Please design the outer housing of a plug-in surge unit that is pulled by hand from a live base, with up to 80 N. Four a product, 240,000 a year.

Sizes in mm, ahead of the rail's face and above (+) or below (−) its centre line.
- Base bay: 17.8 a unit, +21.2 to −23.2, floor 13 ahead; above, it widens from 27.6 ahead to +22.8 at 30.1, +25.3 at 30.6 and +29.3 at its front, 44 ahead; below, from 29.3 ahead to −25.8 at 29.6 and −29.3 at 42, then runs straight to the front. Grooves 2.4 wide between units span ±15.6 and end 9.5 ahead.
- Inner carrier: 14.7 wide, 15.5 at its rear plate, 68.2 to 13.2 ahead, +19.75 to −21.75. Its barbs, 5 wide, reach +20.3 and −22.25; their holding faces are 15.2 ahead.
- Indicator flags slide in the 1.15 ahead of the carrier and must stay free.
- Window: 7.2 high, 3 wide, centred at −7.4, widening inwards by 8° a side over 1.6.
- Panel cover: opening for a 45 high nose; nothing beyond 80 ahead.

Indoors, −25 to +70 °C.

A hand pulls on this housing while the base is live, so it is an insulating cap that opens towards the base. It is injection moulded in PA6-GF30 V0 along the plugging direction. The mould needs slides above and below for the scoops, the hollows in the wings and the tongues' openings, and one at the side for the 0.1 mm deep frame of the marking field. The side walls grow from 0.9 mm at the rear to 1.4 mm at the front, which gives the core its draft. At 17.6 mm wide it leaves 0.2 mm to the next unit.

Scoops 1.1 mm deep with eight grooves, above and below the 45 mm nose, give fingers a hold.

The pull reaches the carrier through two sprung tongues, each freed by slits 14.4 mm long. They lift about 0.47 mm over the barbs: 1.5 × 1.3 × 0.47 / 12.2² = 0.6 % strain, which this nylon bears.

Pushing in takes another path. Two inner shoulders, 68.2 mm ahead of the rail, press on the carrier, so the front wall never pinches the flags.

The side walls reach 3 mm past the bay floor into the grooves. They guide the unit and lengthen the path between neighbouring poles.

CAD program (FreeCAD, mm):

```python
"""Hood."""

import FreeCAD as App
import Part
from FreeCAD import Vector
from math import cos, radians, sin, tan

PITCH = 17.8
DRAFT = 0.6
HALF = PITCH / 2
FLOOR = -13
BAY_TOP = 21.2
BAY_BOTTOM = -23.2
PLAY = 0.2
WALL = 1.2
HOOD_W, HOOD_WALL, CORE_DRAFT, FRONT, FRONT_WALL = 17.6, 0.9, 0.5, -71.2, 1.6
NOSE, SHOULDER, WING = 45 / 2, -45.5, 29  # nose to DIN 43880
SCOOP_Y, SCOOP_R, SCOOP_DEPTH, GRIP_RIBS, GRIP_STEP = -61, 27, 1.1, 8, 3.6
WINDOW_W, WINDOW_H, WINDOW_Z, WINDOW_TAPER = 3, 7.2, -7.4, 8
SNAP_Y, SNAP_W = (-17.4, -15.2), 5
FIELD_Y = (-68.2, -67.2)


def rect(u0, u1, v0, v1):
    return [(u0, v0), (u1, v0), (u1, v1), (u0, v1)]


def about(middle, size):
    return middle - size / 2, middle + size / 2


def flip(outline, way=-1):
    return [(u, way * v) for u, v in outline]


def prism(outline, start, end):
    """Extrudes a (y, z) outline along x from start to end."""
    points = [Vector(start, y, z) for y, z in outline]
    return Part.Face(Part.makePolygon(points + points[:1])).extrude(Vector(end - start, 0, 0))


def hood_room():  # two shoulders push the carrier and keep the flags free
    narrow = (FLOOR - FRONT) * tan(radians(CORE_DRAFT))
    wide, front, seat = HOOD_W / 2 - HOOD_WALL, FRONT + FRONT_WALL, FIELD_Y[0]
    room = prism([(-9, 19.9), (seat, 19.35), (seat, 17.75), (front, 17.7), (front, -17.7), (seat, -17.75), (seat, -19.5), (-59, -20),
                  (-52, -21.2), (-31, -21.4), (-29, -21.65), (-9, -21.85)], -HALF, HALF)
    plan = [(wide + 0.8, -9), (wide + 0.02, -11), (wide - narrow, FRONT)]
    plan += [(-x, y) for x, y in plan[::-1]]
    points = [Vector(x, y, -WING) for x, y in plan]
    sides = Part.Face(Part.makePolygon(points + points[:1])).extrude(Vector(0, 0, 2 * WING))
    return room.common(sides).fuse(make_window())


def make_window():
    """A wedge that goes in from behind and is bonded there."""
    spread = FRONT_WALL * tan(radians(WINDOW_TAPER))
    x0, x1 = about(0, WINDOW_W)
    z0, z1 = about(WINDOW_Z, WINDOW_H)
    return Part.makeWedge(x0, FRONT, z0, z0 - spread, x0 - spread,
                          x1, FRONT + FRONT_WALL, z1, z1 + spread, x1 + spread)


side, top, bottom = HOOD_W / 2, BAY_TOP - PLAY, BAY_BOTTOM + PLAY
hood = prism([(FRONT, NOSE), (FRONT, -15.7), (FRONT + 1.2, -NOSE), (SHOULDER, -NOSE), (SHOULDER + 0.2, -WING), (-42, -WING),
              (-29.8, -25.6), (-29.5, bottom), (FLOOR, bottom), (FLOOR, -15.3), (-11.3, -15.3), (-10, -13.8), (-10, 12.6),
              (FLOOR, 12.6), (FLOOR, top), (-27.7, top), (-30.3, 22.6), (-30.8, 25), (-43.8, WING),
              (SHOULDER + 0.2, WING), (SHOULDER, NOSE)], -side, side)
corners = [e for e in hood.Edges
           if abs(e.CenterOfMass.x) < 0.1 and e.CenterOfMass.y < SCOOP_Y and abs(e.CenterOfMass.z) > 20]
hood = hood.makeFillet(1.5, corners)
rim = [e for e in hood.Edges if abs(e.CenterOfMass.x) > side - 0.1 and e.CenterOfMass.y < SHOULDER - 1]
hood = hood.makeChamfer(0.3, rim)

for way, notch, floor in ((1, -43.2, 21.3), (-1, -42, -22.8)):
    # ribbed finger grip
    scoop_z = way * (NOSE + SCOOP_R - SCOOP_DEPTH)
    scoop = Part.makeCylinder(SCOOP_R, HOOD_W, Vector(-side, SCOOP_Y, scoop_z), Vector(1, 0, 0))
    cuts = [scoop.common(Part.makeBox(HOOD_W, 18, 4, Vector(-side, SCOOP_Y - 9, way * NOSE - 2)))]
    for i in range(GRIP_RIBS):
        angle = radians(-way * 90 + GRIP_STEP * (i - (GRIP_RIBS - 1) / 2))
        y = SCOOP_Y + (SCOOP_R - 0.15) * cos(angle)
        z = scoop_z + (SCOOP_R - 0.15) * sin(angle)
        cuts.append(Part.makeCylinder(0.4, HOOD_W, Vector(-side, y, z), Vector(1, 0, 0)))

    # the wing is cored
    inset = (WING + 1 - abs(floor)) * tan(radians(DRAFT))
    x0 = WALL - side
    for x1, y0 in ((3, -43.9), (side - WALL, notch + WALL)):
        # drawn with its depth along y, then turned upright
        z0, z1 = sorted((way * 32, -way * y0))
        core = Part.makeWedge(x0 + inset, abs(floor), z0 + inset, z0, x0,
                              x1 - inset, WING + 1, z1 - inset, z1, x1)
        cuts.append(core.rotated(Vector(0, 0, 0), Vector(1, 0, 0), way * 90))

    cuts.append(prism(flip(rect(SNAP_Y[0] - 0.2, SNAP_Y[1] + 0.05, 19, 24), way), *about(0, SNAP_W + 0.4)))
    for x in about(0, SNAP_W + 5.5):  # slits make a sprung tongue of the catch
        cuts.append(prism(flip(rect(SNAP_Y[0] - 10, FLOOR, 19, 24), way), *about(x, 0.8)))

    for cut in cuts:
        hood = hood.cut(cut)

# prising notches
hood = hood.cut(prism(rect(SHOULDER - 1, -43.2, 27.4, WING), 4.2, side))
hood = hood.cut(prism([(SHOULDER - 1, -24), (-42.1, -24), (-42, -WING), (SHOULDER - 1, -WING)], 4.2, side))
hood = hood.cut(prism([(SHOULDER, NOSE), (SHOULDER + 0.15, NOSE), (SHOULDER + 0.35, WING), (SHOULDER, WING)], -side, -2.3))

# frame of the marking field
frame = prism(rect(*about(-19.5, 7), *about(-12.5, 12.5)), side - 0.1, side)
frame = frame.cut(prism(rect(*about(-19.5, 6.2), *about(-12.5, 11.7)), side - 0.1, side))
hood = hood.cut(frame)
hood = hood.cut(hood_room())

result = hood.removeSplitter()
Part.show(result)
```
